- Job: the inboard half of the housing round a powered shoulder hinge. It keeps fingers and clothing out and the rope in place.
- Datum: hinge axis; x forward, y up the strut, z outboard. The outer half, the cover, meets it at z = 16 on a smooth oval, 70 wide and 132 high, centred at y = -18. The cover's tabs fill any slots that the strut and the sheath need up to the seam, from z = 8.5 at the strut and z = 5.25 at the sheath.
- Hinge frame, the fork: rear face at z = -9, M3 threads at (-2, 21) and (-15, -20). Its lug reaches back to x = -30.5, from y = -44 upward. An encoder behind it reaches z = -14.5.
- Pulley: 56 mm across, z = -2 to 6, with a 2 mm rope that may go slack.
- Lever: 25 wide at the root, z = 9 to 15, swinging forward from 15 to 160 degrees from straight down.
- Strut on x = 0, z = 0: a 12 mm tube, already fitted when the housing goes on. A 16 mm tube may rise to y = -64.5.
- Cable sheath: 5 mm, at x = -25, z = 2, with a 2.5 mm lead along its inboard side, at z = -1.75. Its end piece has a head that ends at y = -56 and must not drop out.
- Indoor dust, sweat, knocks. 100 a year.

One hundred curved shells a year do not repay a mould, and the inner posts and side openings would make that mould costly. The shell is printed in PA12 with a 2 mm wall. Its back lies at z = -19, which leaves 2.5 mm behind the encoder.

Two 8 mm posts reach the hinge frame, and the M3 heads sink into them. Two more posts, 6 mm thick, end 29 mm from the axis. That is 1 mm off the pulley's rim, too narrow for a slack 2 mm rope to leave its groove.

The strut's opening is a 17 mm hole with a 13 mm slot up to the seam. The shell passes sideways over the fitted 12 mm tube, and the 16 mm tube can later rise through the hole. The sheath has a similar opening, with a smaller hole for the lead.

Two ribs stand 0.4 mm below the sheath's end piece and keep it seated. From z = 8.5 outward the wall is cut away over the lever's whole swing. Its edge lies 0.5 mm inboard of the lever and can rise no further. Up to the seam that leaves a gap 7.5 mm high round the front. Loose cloth and a fingertip can enter it, and at each end of its swing the lever comes within about 2 mm of the cut edge. So the housing does its job there only with changes to the lever and the outer half. A brush alone would stop cloth, but it bends for a finger as it does for the lever.

The gap must shrink to 4 mm, which stops a fingertip within about 2 mm. The lever's designer is asked to thin it from its outboard face to 3 mm, z = 9 to 12, from 28 to 85 mm off the axis, and to make it of hardened and tempered steel. The arm's push of 90 N, 73 mm inboard, twists its 20 mm width with about 120 MPa, a third of what such steel bears, and tilts its edges by 0.3 mm of the 0.5 mm left on each side. The outer half's designer is asked to bring its edge down to z = 12.5 along the gap. A brush strip inside that edge, rooted 5 mm clear of the lever, must keep cloth out of what is left. This wall suits the lever before and after the change, but until both neighbours are changed the housing misses its job at the gap, and nobody should wear it under power.

CAD program (build123d, mm):

```python
"""Right pod shell."""

import math
from functools import cache
from build123d import *

LOWER_D = 16
UPPER_D = 12
POD_W, POD_H, POD_MID, POD_FULL, POD_WALL = 70, 132, -18, 2.7, 2
POD_SEAM = 16
POD_CROWN = 27
POD_BACK = -19
SHELL_SCREWS = [(-2, 21), (-15, -20)]
SHEATH_LAND = -63.5  # behind the sheath's slot, the shell's wall and the cover's tab end square at this height
LEVER_Z = 9
LEVER_ROOT = 25
LEVER_LOW = 15
LEVER_HIGH = 160
ROPE_R = 25
ROPE_Z = 2
SHEATH_D = 5
LEAD_D = 2.5
PULLEY_W = 8
PULLEY_FOOT = -2
FORK_BACK = -9
FORK_FACE = -3
FORK_FOOT = -59
FORK_LUG = -44
FORK_REAR = -30.5
KEEPER_R = 29
SHELL_KEEPERS = (10, 60)
ADJUSTER_HEAD = (9, 8)
LOAD_CELL = (5.3, 10, 4)
CLEAR = {2: 2.4, 2.5: 2.9, 3: 3.4, 4: 4.5, 5: 5.5}
UP, DOWN, CUT = (Align.CENTER, Align.CENTER, Align.MIN), (Align.CENTER, Align.CENTER, Align.MAX), Mode.SUBTRACT


def polar(r, degrees):
    return Vector(r * math.cos(math.radians(degrees)), r * math.sin(math.radians(degrees)))


def post(d, z0, z1, *places, mode=Mode.ADD):
    """Round posts or holes along z."""
    with Locations(*[(x, y, z0) for x, y, *_ in places or [(0, 0)]]):
        Cylinder(d / 2, z1 - z0, align=UP, mode=mode)


def block(xs, ys, zs, mode=Mode.ADD):
    with Locations((sum(xs) / 2, sum(ys) / 2, sum(zs) / 2)):
        Box(*(abs(b - a) for a, b in (xs, ys, zs)), mode=mode)


def bore(d, deep):
    Cylinder(d / 2, deep, align=DOWN, mode=CUT)


def oval(degrees, full):
    """The point in that direction on an oval of radius 1; full: 2 is a circle, 4 nearly a square."""
    ray = polar(1, degrees)
    return ray / (abs(ray.X) ** full + abs(ray.Y) ** full) ** (1 / full)


def pebble(width, height, full, z0, z1, crown, inset=0, centre=0, count=12):
    """A shell's smooth body: an oval at z0 that draws in, more and more, to a small flat at z1. Its sections lie at even steps."""
    half, rise = width / 2 - inset, z1 - z0 - math.copysign(inset, z1 - z0)
    side = Edge.make_spline([(half * (p := oval(6 * k, crown)).X, rise * p.Y) for k in range(14)])
    sections = []
    for k in range(count):
        wide, z, _ = side.position_at(k / (count - 1))
        points = [(wide * (p := oval(15 * i, full)).X, centre + (wide + (height - width) / 2) * p.Y, z0 + z) for i in range(24)]
        sections.append(Wire([Edge.make_spline(points, periodic=True, parameters=list(range(25)))]))
    return Solid.make_loft(sections)


LEAD_OFF = (SHEATH_D + LEAD_D) / 2


@cache
def pod_body(top, inset=0):
    return pebble(POD_W, POD_H, POD_FULL, POD_SEAM, POD_CROWN if top else POD_BACK, 3 if top else 5.2, inset, POD_MID)


POD_EXITS = [(0, 0, LOWER_D + 1, UPPER_D + 1), (-ROPE_R, ROPE_Z, SHEATH_D + 1.5, SHEATH_D + 1.5)]  # strut and sheath: x, z, hole, and slot to the seam


@cache
def make_right_pod_shell():
    edge, under_head = LEVER_ROOT / 2 + 0.5, FORK_LUG - LOAD_CELL[2] - ADJUSTER_HEAD[1] - 0.4
    low, high = (polar(edge, a - 90 + side * 90) for a, side in ((LEVER_LOW, -1), (LEVER_HIGH, 1)))
    with BuildPart() as shell:
        add(pod_body(False))
        with BuildPart(mode=CUT):
            add(pod_body(False, POD_WALL))
            post(6, POD_BACK, PULLEY_FOOT + PULLEY_W, *[polar(KEEPER_R + 3, a) for a in SHELL_KEEPERS], mode=CUT)
            for side in (-1, 1):  # two ribs under the ferrule's head keep it in the fork
                block([side * reach - ROPE_R for reach in (SHEATH_D / 2 + 0.75, 10)], (under_head - POD_WALL, under_head), (POD_BACK, ROPE_Z + 4), CUT)
        block((FORK_REAR - 0.3, -ROPE_R), (FORK_LUG - 0.3, FORK_LUG + 8), (FORK_BACK - 0.3, FORK_FACE), CUT)  # room for the corner of the fork's lug
        post(8, POD_BACK + 1.5, FORK_BACK, *SHELL_SCREWS)
        post(CLEAR[3], POD_BACK, FORK_BACK, *SHELL_SCREWS, mode=CUT)
        post(6, POD_BACK - 1, FORK_BACK - 4, *SHELL_SCREWS, mode=CUT)
        with BuildSketch(Plane.XY.offset(LEVER_Z - 0.5)):  # the lever's slot; the wall ends 0.5 inboard of the lever
            Polygon(low, low + polar(100, LEVER_LOW - 89), (80, -100), (80, 100), high + polar(100, LEVER_HIGH - 91), high, align=None)
        extrude(amount=POD_SEAM, mode=CUT)
        for x, z, hole, slot in POD_EXITS:
            with Locations(Location((x, FORK_FOOT, z), (-90, 0, 0))):
                bore(hole, 40)
            block((x - slot / 2, x + slot / 2), (-POD_H, FORK_FOOT), (z, POD_SEAM), CUT)
        with Locations(Location((-ROPE_R, FORK_FOOT, ROPE_Z - LEAD_OFF), (-90, 0, 0))):
            bore(LEAD_D + 1, 40)  # the lead lies inboard of the sheath
        block((-POD_W / 2, -ROPE_R), (-POD_H, SHEATH_LAND), (ROPE_Z - LEAD_OFF, POD_SEAM), CUT)
    return shell.part


result = make_right_pod_shell()
```
